This sheet gathers the current from a bed of carbon granules in a toy's salt-water cell and takes it out to a spring contact: 25 mA at about 1.3 V, so every contact must be good.

Datum: the truck's centre line, midway along the two ledges named below, with the cell slid home; x across, y rearward, in mm.
- It slides forward into the cell's lid, between two stops at y −12.6 and two snap nibs at y 11.65.
- Two ledges, 4 wide, carry its sides and reach in to x ±9.3. The gap over them is 0.35 high.
- The cell's walls are at x ±10.3.
- The way out is a notch 5.2 wide, centred on x 4.7, from y 12.3 to 13.4.
- From y 17.3, with the cell slid home, a slot 3.4 wide follows on the same centre. The contact presses up at y 17.1 with 0.55 N. Whole cell and sheet slide 3.5 forward to switch off.

Children handle it bare-handed. 100,000 a year.

Copper conducts well and bears brine on the air side of the cell. It stays bare, since a plating would only add cost, and is blanked from 0.25 mm strip. That thickness slides freely in the 0.35 mm gap and is stiff enough to push in by hand.

The sheet is 20.2 × 24.1 mm, almost the whole cell, so that most grains near the top touch it. It laps each ledge by 0.8 mm and has 0.1 mm of play before the stops.

The tab stands 4.7 mm off centre, like the notch and slot. Its root is 4.8 mm wide up to y 15.6, for strength and a close fit in the notch. It then narrows to 2.4 mm by y 16.4, with 0.5 mm to spare at each side of the slot, and ends at y 18.6, 1.5 mm past the contact point. Corners are rounded, 1.2 mm on the sheet and 0.5 mm on the tab, and the edges are tumbled for children's fingers.

CAD program (OpenSCAD, mm):

```openscad
// Collector.

$fn = 96;

COPPER_HALF = 10.1;
COPPER_Y = [-12.5, 11.6];
COPPER_T = 0.25;
SHEET_R = 1.2;
TAB_X = 4.7;
TAB_W = [4.8, 2.4];  // a wide root and a narrow tip
TAB_Y = [15.6, 18.6];
TAB_R = 0.5;

// Rounds the outer corners only.
module round_outer(r) {
    offset(r = r) offset(delta = -r) children();
}

// Rounds the inner corners only.
module round_inner(r) {
    offset(r = -r) offset(delta = r) children();
}

module sheet(half, y) {
    round_outer(SHEET_R)
        translate([-half, y[0]])
            square([2 * half, y[1] - y[0]]);
}

// The tab, with its root sunk into the sheet below y.
module tab(y) {
    root = TAB_W[0] / 2;
    tip = TAB_W[1] / 2;
    step = TAB_Y[0];
    end = TAB_Y[1];

    round_outer(TAB_R)
        translate([TAB_X, 0])
            polygon([
                [-root, y - 2 * TAB_R], [root, y - 2 * TAB_R],
                [root, step], [tip, step + 0.8], [tip, end],
                [-tip, end], [-tip, step + 0.8], [-root, step]
            ]);
}

linear_extrude(height = COPPER_T)
    round_inner(TAB_R)
        union() {
            sheet(COPPER_HALF, COPPER_Y);
            tab(COPPER_Y[1]);
        }
```
